Each jaw of a press-shop gripper ends in a replaceable block that touches the panel. This is that block.

- It lies in a recess 19.2 mm long, open at the front and on both sides. The jaw there is 20 mm wide, and a lip behind the recess bears on the block to keep it from turning.
- From the recess's reference plane to the sheet there are 9.5 mm, of which 1 mm must be left for shims behind the block.
- An M6 screw comes through the middle of the shims and enters the block by 6.5 mm, or 7.5 without shims.
- It presses on the sheet with up to 420 N, and with 250 N once the gripper's toggle has worn.
- Each block must hold its share of a moving panel, about 19 N sideways, on oily galvanised steel. It must not dent the sheet, which yields from about 140 MPa.
- It is a wearing part, changed on site. 1,600 a year.

Oil is the trouble: a smooth face would float on it. I cut six V-grooves each way, 1 mm deep at 3 mm pitch, so the oil has somewhere to go. The teeth between them are left blunt, with flats 1 mm wide or a little more. Together the flats come to about 53 mm², so 420 N presses with some 8 MPa, far below what dents the sheet. Even at a friction of 0.1 and the 250 N of a worn toggle, each face holds 25 N against the 19 asked.

The block is 19 x 20 x 8.5 mm. That fills the jaw's width, leaves 0.2 in front of the lip and keeps 1 mm for shims. The M6 thread goes right through, and the screw never passes the floor of the grooves.

Milled 16MnCr5 with case-hardened teeth gives a hard face over a tough core, which suits a piece that gets knocked. One screw changes it.

CAD program (FreeCAD, mm):

```python
"""Tip. Its seat lies on z = 0, its teeth point up."""

import FreeCAD as App
import Part
from FreeCAD import Vector

HEAD_W = 20
TIP_L, TIP_H, TIP_SCREW = 19, 8.5, 6  # tips, shims and sheet stack to 20.5
TOOTH_PITCH, TOOTH_H = 3, 1
TOOTH_ROWS = [k * TOOTH_PITCH for k in (-2.5, -1.5, -0.5, 0.5, 1.5, 2.5)]

part = Part.makeBox(TIP_L, HEAD_W, TIP_H, Vector(-TIP_L / 2, -HEAD_W / 2, 0))

grooves = []
for row in TOOTH_ROWS:
    profile = Part.makePolygon([
        Vector(row + TOOTH_H, -HEAD_W, TIP_H),
        Vector(row, -HEAD_W, TIP_H + TOOTH_H),
        Vector(row - TOOTH_H, -HEAD_W, TIP_H),
        Vector(row, -HEAD_W, TIP_H - TOOTH_H),
        Vector(row + TOOTH_H, -HEAD_W, TIP_H),
    ])
    grooves.append(Part.Face(profile).extrude(Vector(0, 2 * HEAD_W, 0)))

for angle in (0, 90):
    part = part.cut([g.rotated(Vector(0, 0, 0), Vector(0, 0, 1), angle) for g in grooves])

part = part.cut(Part.makeCylinder(TIP_SCREW / 2, TIP_H + 2, Vector(0, 0, -1)))

result = part.removeSplitter()
Part.show(result)
```
